Needed at 2,000 a year: the front of a bench-top wax station, where a seated operator rests both forearms (100 N in all), and which closes the housing round a chilled block and a hot work plate at 75 °C. The datum is the middle of the work plate's front edge, at its top, with y towards the operator: the plate is 520 mm wide and has a notch from x -71 to 71, back to y -40 with 12 mm corners; the chilled block is 70 x 58 mm, centred at y -1 with its top at z -1; the rear housing, 560 mm wide, ends at y 1; and both metal pieces need a seam for sealant. Four posts with M4 studs, 6 mm long, end at z -11.1 at x ±266, y 24 and x ±60, y 34, and two drawer fronts 163 mm wide, centred at x ±154, close below z -39, down to the housing's lower edge at z -68.

This piece must separate hot metal from cold and feel comfortable under the arms, so it is moulded in flame-retardant PC-ABS with a 3 mm wall, which thins to about 2.2 mm along the crest of the wrist rests.

A tongue fills the plate's notch, 1.5 mm clear at the top for sealant, so that plastic lies between the plate and the chilled block on three sides. The block's opening is 72.7 x 60.7 mm, which leaves a seam of about 1.3 mm. A dish 1.5 mm deep round it holds drips.

On each side, from x 70 to 260, a wrist rest rises to about 17 mm above the plate and falls towards the operator, where a 24 mm radius rounds the edge. The middle stays low, so moulds slide to the chilled block.

Four bosses come down to the posts and take heat-set M4 inserts in 5.6 mm bores, which common M4 inserts need: a 5 mm bore would be about 0.6 mm too tight, and the inserts would bulge or split the bosses. The bosses are 10.5 mm across at the root, which leaves at least 2.3 mm of plastic round each bore. The drawer openings are 164.5 mm wide, 0.75 mm clear on each side. Side walls lean 0.5 degrees for the mould.

The model, in build123d:

```python
"""Front. The brief's datum lies at (0, 544, 88) here; the axes point the same way."""

from math import radians, tan
from build123d import *

CUT, COMMON = Mode.SUBTRACT, Mode.INTERSECT
UP = (0, 0, 1)
DOWN = (0, 0, -1)
SIDES = (-1, 1)
HALF = 280
DEPTH = 600
BOTTOM = 20
DECK = 88
WALL = 3
DECK_WALL = 3.5
DRAFT = 0.5  # side walls lean by this much
LEAN = tan(radians(DRAFT))
SHUT_OFF = 3  # the edges of a window in a side wall lean by this much, where the mould shuts on itself
FRONT_Y, FRONT_ANGLE = 545, 6.5
REST_X, REST_Z = (70, 260), 108
FRAME_T = 1.9
FLOOR = BOTTOM + FRAME_T
SPACER = 55
LEVEL = FLOOR + SPACER  # underside of the work plate, and top of the posts
FRONT_BOSSES = [(s * x, y) for x, y in ((266, 568), (60, 578)) for s in SIDES]
INSERT_D = 5.6  # bore for a common heat-set M4 insert; a tighter one splits the boss
INSERT_L = 8
NOTCH_X = 71
NOTCH_Y = 504
NOTCH_R = 12
SEAM = 1.5  # round the plate and the cold spot, filled with sealant
COLD_Y = 543
COLD = (70, 58)
COLD_R = 2
DISH = (124, 72, 1.5)
DRAWER_X = 154
DRAWER_FRONT = (163, 49)


def front_y(z):
    return DEPTH - (z - BOTTOM) * tan(radians(FRONT_ANGLE))


def outline(corners):
    """A closed outline; a third number rounds that corner."""
    with BuildSketch() as sketch:
        Polygon(*[c[:2] for c in corners], align=None)
        for x, y, *r in corners:
            if r:
                fillet(sketch.vertices().sort_by_distance((x, y, 0))[0], r[0])
    return sketch.sketch


def pad(axis, corners, start, end, mode=Mode.ADD):
    """An outline on the other two axes, extruded along this one."""
    plane, way = {"x": (Plane.YZ, 1), "y": (Plane.XZ, -1), "z": (Plane.XY, 1)}[axis]
    extrude(plane.offset(way * start) * outline(corners), end - start, dir=plane.z_dir * way, mode=mode)


def slab(at, size, height, r=0, taper=0, way=UP, mode=Mode.ADD):
    """A rectangle with round corners, extruded from its middle point and narrowing by taper."""
    with BuildSketch(Plane(at, (1, 0, 0), way)) as sketch:
        RectangleRounded(*size, r) if r else Rectangle(*size)
    extrude(sketch.sketch, height, taper=taper, mode=mode)


def post(at, d, length, way=UP, taper=0, mode=Mode.ADD):
    with BuildSketch(Plane(at, z_dir=way)) as sketch:
        Circle(d / 2)
    extrude(sketch.sketch, length, taper=taper, mode=mode)


def insert_boss(x, y, top):
    """Takes a heat-set insert, and stands on a spacer."""
    post((x, y, top), 10.5, top - LEVEL, DOWN, 1)
    post((x, y, LEVEL), INSERT_D, INSERT_L + 0.5, mode=CUT)


def end_window(y, length, top):
    """Opens the rear up to top, and leaves a narrow return at each side wall."""
    with BuildPart() as part:
        slab((0, y, BOTTOM), (2 * (HALF - DECK_WALL), length), top - BOTTOM, taper=SHUT_OFF)
    return part.part


def front_form(inset=0):
    def section(front, r_front, back, *r_back):
        return [(FRONT_Y + inset, BOTTOM), (DEPTH - inset, BOTTOM), (front_y(front - inset) - inset, front - inset, r_front - inset),
                (FRONT_Y + inset + (back - inset - BOTTOM) * LEAN, back - inset, *r_back)]

    with BuildPart() as rest:
        pad("x", section(94, 24, REST_Z, 8 - inset), *REST_X)
        pad("y", [(REST_X[0] + inset, 70), (REST_X[1] - inset, 70), (REST_X[1] - inset - 5, 120), (REST_X[0] + inset + 5, 120)], FRONT_Y - 1, DEPTH, COMMON)
        ends = rest.faces().sort_by(Axis.X)
        fillet([e for f in (ends[0], ends[-1]) for e in f.edges() if e.center().Z > 70.1], 5 - inset)
    with BuildPart() as tongue:
        gap = inset + SEAM - (DECK - BOTTOM) * LEAN
        slab((0, NOTCH_Y + 35, BOTTOM), (2 * (NOTCH_X - gap), 70 - 2 * gap), DECK - inset - BOTTOM, NOTCH_R - gap, DRAFT)
        if inset:
            fillet(tongue.edges().group_by(Axis.Z)[-1], inset / 3)
    with BuildPart() as part:
        pad("x", section(DECK, 13, DECK), -HALF, HALF)
        pad("y", [(s * (HALF - inset - (z - BOTTOM) * LEAN), z) for s, z in ((-1, 0), (1, 0), (1, 99), (-1, 99))], FRONT_Y - 1, DEPTH + 1, COMMON)
        ends = part.faces().sort_by(Axis.X)
        faces = [ends[0], ends[-1], *part.faces().sort_by(Axis.Y)[:bool(inset)]]
        fillet([e for f in faces for e in f.edges() if e.center().Z > BOTTOM + 1 and e.center().Y > FRONT_Y + 2], inset / 3 or 2)
        add([rest.part, mirror(rest.part, Plane.YZ, mode=Mode.PRIVATE), tongue.part])
        slab((0, COLD_Y + 4, DECK - inset), (DISH[0] + inset / 2, DISH[1] + inset / 2), DISH[2], 12 + inset / 4, 45, DOWN, CUT)
    return part.part


def front_window():
    return end_window(FRONT_Y - 18, 56, LEVEL)


with BuildPart() as part:
    add(front_form())
    add([front_form(WALL), front_window()], mode=CUT)
    slab((0, COLD_Y, LEVEL), (COLD[0] + 2 * SEAM, COLD[1] + 2 * SEAM), 12, COLD_R + SEAM, 1, mode=CUT)
    for s in SIDES:
        slab((s * DRAWER_X, DEPTH - 5, BOTTOM), (DRAWER_FRONT[0] + 1.5, 20), DRAWER_FRONT[1] + 0.5 - BOTTOM, taper=DRAFT, mode=CUT)
    for x, y in FRONT_BOSSES:
        insert_boss(x, y, DECK - WALL)

result = part.part
```
